Neighbouring coils in our 200 V servo motor can belong to different phases, and their flat copper sides nearly touch at the bottom of the slot. Keep them apart with a separate insulator in each slot.

The motor has twelve teeth, 30° apart, on a core 80 mm long. Measured from a tooth's centre line, its coil's side lies 13.6 mm out, flat and parallel to the tooth. The copper starts 52 mm from the motor's axis, measured along the tooth, and ends at 69.1; insulating flanges close both ends. The part goes in from outside, after the coils, and epoxy is then poured round everything. Copper may run at 125 °C. There are twelve in a motor, 60,000 a year.

The gap between two coils is a wedge: only about 0.7 mm wide at the inner end and opening at 30 degrees. A vee with the same angle lies flat on both coils and fills the narrow end, where the insulation matters most.

Each leg is 1 mm thick. At the root, where there is no room for two legs, they merge into a solid nose 0.7 mm wide. The legs run from 52.1 to 69.0 mm along the tooth, just short of the flanges at both ends. The open middle lets the epoxy in.

The section is the same from end to end, so I have it extruded and sawn to the core's 80 mm. That avoids moulding a long part with such a thin nose. PPSU keeps its strength well above 125 °C.

The model, in CadQuery:

```python
"""Phase separator."""

from math import cos, radians, sin, tan
import cadquery as cq

STACK_L = 80
TEETH = 12
SHOE_U = 51
TURNS = 18
WIRE_W = 4.5
WIRE_T = 0.8
WIRE_PITCH = 0.93
COIL_R = 11.35
COIL_H = (TURNS - 0.5) * WIRE_PITCH + WIRE_T
BOBBIN_FLANGE = 1
COIL_U = SHOE_U + BOBBIN_FLANGE
CAP_U = COIL_U + COIL_H
SEPARATOR_T, SEPARATOR_FROM_U, SEPARATOR_TO_U, SEPARATOR_L = 1, COIL_U + 0.1, CAP_U - 0.1, STACK_L


def separator_section():
    """A vee that lies on the sides of two neighbouring coils; x runs out along the middle of the slot."""
    side, half = COIL_R + WIRE_W / 2, radians(180 / TEETH)
    apex_u = (side + SEPARATOR_T) / tan(half)
    flank = [(SEPARATOR_FROM_U, side), (SEPARATOR_TO_U, side), (SEPARATOR_TO_U, side + SEPARATOR_T), (apex_u, side + SEPARATOR_T)]
    lower = [(u * cos(half) + v * sin(half), v * cos(half) - u * sin(half)) for u, v in flank]
    return lower + [(x, -y) for x, y in lower[-2::-1]]


separator = cq.Workplane("XY").polyline(separator_section()).close().extrude(SEPARATOR_L)

result = separator
```
